The gas end of a small damper needs closing. The datum is the block's lower face, with heights going up into it.

The bore is 22 mm, honed, and its mouth may be opened to 24 mm over the first 9.5 mm. The block is 31 mm across there. A piston comes down to height 20. A coil spring of 16.4 mm outside diameter pushes on it and must stand at height 3. The gas room should be as large as possible.

Nitrogen reaches 3.7 MPa and must stay in for years. It is charged through an M6 valve on the axis, 6 mm long under a sealing head. Before that, an M4 screw must pass up the middle to hold the piston during filling.

The damper swings over a frame, so this part may stand out at most 4 mm below the datum. It has to come out for service. 250 a year.

Pressure on the 22 mm bore pushes with 380 mm² × 3.7 MPa = 1.4 kN, which is little for an M24 × 1 thread nearly 5 mm long. The thread fits in the opened mouth, so the honed bore above it stays whole for the seal.

A 21.9 mm nose goes on to height 15 and carries an 18 × 2 O-ring. It is hollowed to 17 mm, which houses the spring and adds gas room, and it ends 5 mm short of the piston. At the O-ring groove 0.9 mm of wall is left; the gas makes 3.7 × 8.5 / 0.9 = 35 MPa there.

The M6 hole runs through a 6 mm floor and lets the M4 screw pass. The head is 30 mm across and only 3 high, with flats of 27 for a spanner.

It is turned from 7075-T6, with the flats milled.

The model, in CadQuery:

```python
"""Reservoir cap."""

import cadquery as cq

EDGE = 0.5
SIDES = (1, -1)
RESERVOIR_D = 22
CAP_THREAD_D = 24
SPRING_ROOM_D = 17
BASE_CAP_L, BASE_CAP_SEAT, BASE_CAP_HEAD_D, BASE_CAP_HEAD_T, BASE_CAP_FLATS = 15, 3, 30, 3, 27
BASE_CAP_RELIEF, BASE_CAP_THREAD, BASE_CAP_GROOVE = (22.5, 0, 1.6), (CAP_THREAD_D, 1, 1.6, 6.5), (18.8, 10.8, 13.5)  # O-ring 18 x 2
BASE_CAP_OUTSIDE = [(BASE_CAP_HEAD_D - 1, -BASE_CAP_HEAD_T), (BASE_CAP_HEAD_D, EDGE - BASE_CAP_HEAD_T), (BASE_CAP_HEAD_D, 0), (CAP_THREAD_D, 0), (CAP_THREAD_D, BASE_CAP_THREAD[3] - 0.7), (CAP_THREAD_D - 1.4, BASE_CAP_THREAD[3]),
                    (RESERVOIR_D - 0.1, BASE_CAP_THREAD[3]), (RESERVOIR_D - 0.1, BASE_CAP_L - EDGE), (RESERVOIR_D - 1, BASE_CAP_L)]
GAS_THREAD = (6, 1, -BASE_CAP_HEAD_T - BASE_CAP_SEAT, 0)


def turned(rows):
    """A turned outline, closed along its axis."""
    points = [(d / 2, z) for d, z in rows]
    return (
        cq.Workplane("XZ")
        .polyline([(0, points[0][1]), *points, (0, points[-1][1])])
        .close()
        .revolve(360, (0, 0, 0), (0, 1, 0))
    )


def groove_ring(root, z0, z1, rim=60):
    """A groove between two diameters."""
    return cq.Workplane("XY", origin=(0, 0, z0)).circle(rim / 2).circle(root / 2).extrude(z1 - z0)


cap = turned(BASE_CAP_OUTSIDE)
for groove in (BASE_CAP_RELIEF, BASE_CAP_GROOVE):
    cap = cap.cut(groove_ring(*groove))
cap = (
    cap.faces(">Z")
    .workplane(origin=(0, 0, BASE_CAP_L))
    .cboreHole(GAS_THREAD[0], SPRING_ROOM_D, BASE_CAP_L - BASE_CAP_SEAT)
)
flats = (
    cq.Workplane("XY")
    .pushPoints([(0, s * BASE_CAP_FLATS) for s in SIDES])
    .rect(BASE_CAP_HEAD_D, BASE_CAP_FLATS)
    .extrude(-BASE_CAP_HEAD_T)
)

result = cap.cut(flats)
```
